- Joins two neighbouring solar cells in series: from the front of one to the back of the next.
- Cells: 57 mm long in the string's direction, 114 mm wide, 0.2 mm thick, lying in one plane 2 mm apart.
- Datum: the middle of the gap, at half the cells' thickness.
- Two of these parts cross each gap, 28.5 mm to either side of the centre line, and share up to 1.63 A.
- It is soldered along both cells and then cast in clear resin. There is 0.2 mm of room under the cells and 0.5 mm over them.
- It must not touch a cell's edge, where it could short front to back.
- What it covers on the front makes no power.
- The panel warms by about 45 K in the sun.
- Need: 80 a year.

Width and thickness are a trade between shade and resistance. Two ribbons 2 mm wide cover 4 of the cell's 114 mm, or 3.5%. At 0.2 mm thick, which just fits under the cells, the whole ribbon has 0.0172 x 0.114 / 0.4 = 4.9 mΩ. It loses at most 4 mV of a cell's 470 mV. Half the thickness would double that.

Copper conducts well and bends easily, and its tin coat takes solder. The ribbon is 114 mm long and reaches almost across both cells, stopping 1 mm short of their far edges, so it gathers current along their whole length.

In the gap it steps down by 0.4 mm, one cell plus one ribbon thickness. Two bends of 20 degrees at 1 mm radius do this within about 1.5 mm, which keeps the slope clear of both cell edges. It is cut from reel and bent in a simple former.

The model, in build123d:

```python
"""Link ribbon."""

import math
from build123d import *

CELL_L = 57
CELL_GAP = 2
CELL_T = 0.2
CELL_PITCH = CELL_L + CELL_GAP
RIBBON_W = 2
RIBBON_T, RIBBON_SHORT, RIBBON_BEND_R, RIBBON_BEND = 0.2, 1, 1, 20


def ribbon_path():
    """Centre line in side view: along the front of one cell, down through the gap, along the back of the next."""
    reach, step = CELL_PITCH - CELL_GAP / 2 - RIBBON_SHORT, (CELL_T + RIBBON_T) / 2
    run = step / math.tan(math.radians(RIBBON_BEND))
    return [(-reach, step), (-run, step), (run, -step), (reach, -step)]


with BuildPart() as ribbon:
    with BuildLine(Plane.XZ) as path:
        FilletPolyline(ribbon_path(), radius=RIBBON_BEND_R)
    x, z = ribbon_path()[0]
    with BuildSketch(Plane.YZ.offset(x)):
        with Locations((0, z)):
            Rectangle(RIBBON_W, RIBBON_T)
    sweep(path=path.wire())

result = ribbon.part
```
